Burnt gas leaves an abatement unit through a 4 in pipe. This piece joins that pipe to the plant's exhaust duct.

- Duct side: ISO-K 100, held by claws. That fixes 130 mm outside, 12 mm thick, a 102 mm bore that takes the centring ring, and a claw groove in the back from 115 to 125 mm across and 2 mm deep.
- Pipe side: 316L, 114.3 mm outside and 102.3 mm inside, cut square and on the same axis. The joint is permanent and gas-tight.
- The cabinet's end panel must draw off over this piece through a 132 mm hole.
- From the sealing face to that panel there are 42 mm, and the claws need free space behind the rim.
- Gas up to 200 °C with steam and silica dust, under slight suction.
- 100 a year.

The standard settles the rim, so the design lies in how it meets the pipe. Welding the pipe straight to the rim's back would put weld metal beside the claw groove and heat next to the sealing face. I add a neck that runs 10 mm beyond the back and puts the weld 22 mm from the face.

The neck is 108 mm outside, which leaves a 3 mm wall round the 102 mm bore. The pipe's end stands 3.15 mm proud of it all round and gives a ledge for a fillet weld. Inside, the bores differ by only 0.15 mm a side, so dust finds no real step.

The material is 316L, to weld to the pipe and stand the wet gas. A slice of hollow bar is turned on the neck, back and bore, then gripped in soft jaws for the sealing face. The claw groove is turned in the same setting as the back. The outside edges are broken by 0.5 mm, and the 130 mm rim passes the panel's hole with 1 mm a side.

CAD program (OpenSCAD, mm):

```openscad
// Outlet flange. ISO-K 100 with a weld neck: the duct's centring ring sits in its bore at z = 0, and claws grip the groove in its back.

$fn = 256;

LEAD_IN = 0.3;
EDGE = 0.5;
// ISO 1609, ISO-K 100
ISO_D = 130;
ISO_T = 12;
ISO_BORE = 102;
ISO_NECK = 108;
CLAW_GROOVE = [125, 115, 2];
ISO_LONG = 22;

outer = CLAW_GROOVE[0];
inner = CLAW_GROOVE[1];
deep = CLAW_GROOVE[2];

// A profile of (radius, z), revolved about z.
module flange() {
    rotate_extrude()
        polygon([
            // The rim
            [ISO_BORE / 2 + LEAD_IN, 0],
            [ISO_D / 2 - EDGE, 0],
            [ISO_D / 2, EDGE],
            [ISO_D / 2, ISO_T - EDGE],
            [ISO_D / 2 - EDGE, ISO_T],
            // The claw groove
            [outer / 2, ISO_T],
            [outer / 2, ISO_T - deep],
            [inner / 2, ISO_T - deep],
            [inner / 2, ISO_T],
            // The weld neck
            [ISO_NECK / 2, ISO_T],
            [ISO_NECK / 2, ISO_LONG],
            [ISO_BORE / 2, ISO_LONG],
            // The chamfer at the mouth of the bore
            [ISO_BORE / 2, LEAD_IN]
        ]);
}

flange();
```
